- Job: carries one motor of a racing quadcopter, and can be swapped at the field.
- Datum: the craft's centre axis, at the lower clamp plate's top. x runs out to the motor, y to its left seen from above.
- Motor: on the upper face at x = 97.5, 28 mm across, four M3 threads on a 16 mm circle at 45 degrees to x. Its shaft clip, 7 mm across, hangs 2 mm below the seat.
- Clamping: plates 5 mm apart reach out to about x = 32. One M3 screw passes at (26.5, -10.3).
- Root neighbours: a metal boss of 3.5 mm radius at (12.0, -12.0) stops rotation, a strut end of 2 mm radius bears at (11.2, -4.7), and the next root lies beyond the plane y = -x.
- Keep clear: a screw head 5.7 mm across at (14.1, 0).
- Loads at the motor: 16 N up, 50 N sideways.
- Motor leads lie on it and may chafe; it must not conduct.
- 2,000 a year.

The arm must insulate, so it is phenolic laminate, routed from 5 mm sheet to match the gap between the plates.

The beam narrows to about 6.5 mm. Sideways, 50 N acting 46 mm from the motor's centre gives 50 x 46 / (5 x 6.6² / 6) = 63 MPa; thrust gives at most 28 MPa. The laminate bears about 100 MPa in bending, but it is flexible.

Three of the motor's four holes are used. The fourth would fall on the arm's edge, and leaving it out lets the flank run into the pad in one smooth curve. A blind recess, 8 mm across and 2.5 mm deep, clears the shaft clip and leaves 2.5 mm of floor. Two horns reach past the motor's 14 mm radius, so a flat obstacle straight ahead of the craft or beside it touches them before the motor.

The root has round seats for boss and strut, each with 0.03 mm of play. They open towards the centre, so the arm slides straight out once its screw is removed and the plates are eased.

The model, in CadQuery:

```python
"""Arm B. Front left and rear right."""

import math
import cadquery as cq

WHEELBASE = 195
ARM_T = 5
EDGE_BREAK = 0.3
M3_CLOSE = 3.1
POST_X, POST_Y = 11.5, 26
KEY_Y = 17  # the metal boss, from the craft's centre
ARM_ANGLE = 45
MOTOR_R = WHEELBASE / 2
MOTOR_CIRCLE, MOTOR_SCREWS = 16, (45, -45, -135)  # three of the four M3 of a 22xx motor
RECESS_D, RECESS_DEPTH = 8, 2.5  # room for the motor shaft's clip
ARM_BEAM = [(26.8, 15.7, 4), (46, 8.6, 70), (89.5, 4.6, 40), (106, 12.4, 1), (109, 11.5, 1), (110.2, 8.2, 1),
            (105.6, 0.3, 14), (109.5, -7.6, 1), (108.8, -10.6, 1), (106, -11.4, 1), (98, -7.1, 11), (90.1, -11, 3.2),
            (85.2, -3.4, 10), (68, 0.1, 100)]
SEAT_PLAY = 0.03  # of a root on the boss and on the strut, and short of the plane to the next root
ARM_ROOT = [(8.3, 15, 2), (7.9, 12.3, 0.5), (5.5, 11.4, 0), (SEAT_PLAY, 18, 0), (SEAT_PLAY, 24, 0.5)]  # in the frame's axes
KEY_BOSS_R = 3.5
KNUCKLE_X, KNUCKLE_Y, KNUCKLE_R = 4.6, 11.3, 2


def outline(corners):
    """A sketch through corners (x, y, radius)."""
    points = [c[:2] for c in corners]
    sketch = cq.Sketch().polygon(points + points[:1])
    for x, y, radius in corners:
        if radius:
            sketch.reset().vertices(cq.selectors.NearestToPointSelector((x, y, 0))).fillet(radius)
    return sketch.reset()


def on_arm(x, y):
    """A point of the frame in the rear left arm's own axes."""
    a = math.radians(ARM_ANGLE)
    return x * math.cos(a) + y * math.sin(a), y * math.cos(a) - x * math.sin(a)


MOTOR_HOLES = [(MOTOR_R + MOTOR_CIRCLE / 2 * math.cos(math.radians(a)), MOTOR_CIRCLE / 2 * math.sin(math.radians(a))) for a in MOTOR_SCREWS]


def make_arm_a():
    """Rear left and front right."""
    boss = cq.Workplane("XY").pushPoints([on_arm(0, KEY_Y)]).circle(KEY_BOSS_R + SEAT_PLAY).extrude(ARM_T)
    knuckle = cq.Workplane("XY").pushPoints([on_arm(KNUCKLE_X, KNUCKLE_Y)]).circle(KNUCKLE_R + SEAT_PLAY).extrude(ARM_T)
    return (
        cq.Workplane("XY")
        .placeSketch(outline(ARM_BEAM + [(*on_arm(x, y), r) for x, y, r in ARM_ROOT]))
        .extrude(ARM_T)
        .cut(boss)
        .cut(knuckle)
        .faces(">Z")
        .edges()
        .chamfer(EDGE_BREAK)
        .copyWorkplane(cq.Workplane("XY", origin=(0, 0, ARM_T)))
        .pushPoints(MOTOR_HOLES + [on_arm(POST_X, POST_Y)])
        .hole(M3_CLOSE)
        .pushPoints([(MOTOR_R, 0)])
        .hole(RECESS_D, RECESS_DEPTH)
    )


result = make_arm_a().mirror("XZ")
```
